The last axis of a small robot ends in a flange that carries the tool, driven from inside the wrist by a bevel gear. Datum: the flange's front face, z = 0, counting back into the wrist.

- Tools follow ISO 9409-1-40-4-M6: 50 mm across, 25 mm pilot, four M6 on 40 mm, one 6 mm pin.
- The wrist's housing begins at z = 13, with a 34 mm opening.
- Two ball bearings 17 × 40 × 12, front faces at z = 16 and 43.5.
- Gear from z = 56 to 70: bore 16.98 mm, hub 25 mm, keyway 5 mm. The middle of its teeth lies 16.8 mm from the axis, at z = 68.2. An M4 screw on the axis holds a washer against its end.
- Peak torque 50 N m. The 5 kg payload is centred 90 mm ahead of the face; allow three times its weight in a hard stop.
- A visible zero mark on the rim.
- 50 a year.

I turn flange and shaft in one piece, so no joint has to carry the torque. The disc is 12 mm thick, which gives the M6 threads two diameters and leaves 1 mm to the housing. Behind it a 23 mm collar passes the housing's opening and seats the first bearing.

The shaft is 17 mm all the way back, so bearings and gear go on from one end. The hard stop bends it with 5 × 9.81 × 3 × 0.112 = 16.5 N m, or 34 MPa, and the peak torque adds 52 MPa of shear. The gear's teeth bend it more: they push sideways with 50 / 0.0168 = 2980 N, 18.7 mm behind the middle of the rear bearing, which makes 56 N m, or 115 MPa. With the shear that comes to about 146 MPa there, and quenched and tempered 42CrMo4 takes it with room for the keyway.

The journal is ground to 17.01 mm, so the gear sits with 0.03 mm of interference. That presses with about 100 MPa and, at a friction of 0.1, holds about 60 N m by itself. The 5 mm key secures it. The screw pattern and keyway are milled after turning.

CAD program (CadQuery, mm):

```python
"""Tool flange. Its front face lies at z = 85 here and its shaft ends at z = 15, so the brief's z is 85 less this one."""

import math
import cadquery as cq

HAND = 85
ZERO_MARK = 3
NOSE_END = 72
MITRE_FRONT = 15
FLANGE_KEY = (5, 16.5, 28.5)
FLANGE_D, FLANGE_PILOT, FLANGE_BOLTS = 50, 25, 40  # ISO 9409-1-40-4-M6
PITCH = {4: 0.7}
KEY_DEPTHS = {5: (3, 2.3)}  # DIN 6885: in the shaft and in the hub


def tip(d, point=140):
    return d / 2 / math.tan(math.radians(point / 2))


def tap(z, m, depth):
    """Tapped holes; a blind one is drilled three pitches deeper than its thread."""
    core = m - PITCH[m]
    end = depth + 3 * PITCH[m]
    return (
        cq.Workplane("XZ", origin=(0, 0, z))
        .polyline([(0, 0), (m / 2, 0), (m / 2, depth), (core / 2, depth), (core / 2, end), (0, end + tip(core))])
        .close()
        .revolve(360, (0, 0), (0, 1))
    )


def zero_mark(at):
    """One of two dimples that line up at an axis's zero, where its turn count is set"""
    r = ZERO_MARK / 2
    return (
        cq.Workplane("XZ", origin=at)
        .polyline([(0.5, 0), (0.5, r), (-1.5, r), (-1.5 - tip(ZERO_MARK, 118), 0)])
        .close()
        .revolve(360, (0, 0), (1, 0))
    )


def journal(bore):
    """The shaft under a bearing's inner ring, k5 to m5."""
    return round(bore + (0.02 if bore >= 30 else 0.01 if bore >= 15 else 0.005), 3)


edge = 0.5
shaft_r, collar_r = journal(17) / 2, 23 / 2
flange_r, pilot_r = FLANGE_D / 2, FLANGE_PILOT / 2

# every outer corner gets a lead-in chamfer
flange = (
    cq.Workplane("XZ")
    .polyline([
        (0, MITRE_FRONT),
        (shaft_r - edge, MITRE_FRONT),
        (shaft_r, MITRE_FRONT + edge),
        (shaft_r, NOSE_END - 3),
        (collar_r - edge, NOSE_END - 3),
        (collar_r, NOSE_END - 3 + edge),
        (collar_r, NOSE_END + 1),
        (flange_r - edge, NOSE_END + 1),
        (flange_r, NOSE_END + 1 + edge),
        (flange_r, HAND - edge),
        (flange_r - edge, HAND),
        (pilot_r + edge, HAND),
        (pilot_r, HAND - edge),
        (pilot_r, HAND - 5),
        (0, HAND - 5),
    ])
    .close()
    .revolve(360, (0, 0), (0, 1))
)

# For a parallel key, on the +x side of a shaft.
wide, z0, z1 = FLANGE_KEY
deep = KEY_DEPTHS[wide][0]
key_seat = (
    cq.Workplane("YZ", origin=(17 / 2 - deep, 0, (z0 + z1) / 2))
    .slot2D(z1 - z0, wide, 90)
    .extrude(deep + 1.6)
)

# the four M6 bolts and the reamed dowel hole
bolt_holes = (
    cq.Workplane("XY", origin=(0, 0, NOSE_END + 1))
    .polarArray(FLANGE_BOLTS / 2, 45, 360, 4)
    .circle(6 / 2)
    .extrude(HAND - NOSE_END - 1)
)
dowel_hole = (
    cq.Workplane("XY", origin=(0, FLANGE_BOLTS / 2, NOSE_END + 1))
    .circle(6 / 2)
    .extrude(HAND - NOSE_END - 1)
)

result = (
    flange
    .cut(key_seat)
    .cut(tap(MITRE_FRONT, 4, 10))
    .cut(bolt_holes)
    .cut(dowel_hole)
    .cut(zero_mark((FLANGE_D / 2, 0, HAND - 7)))
)
```
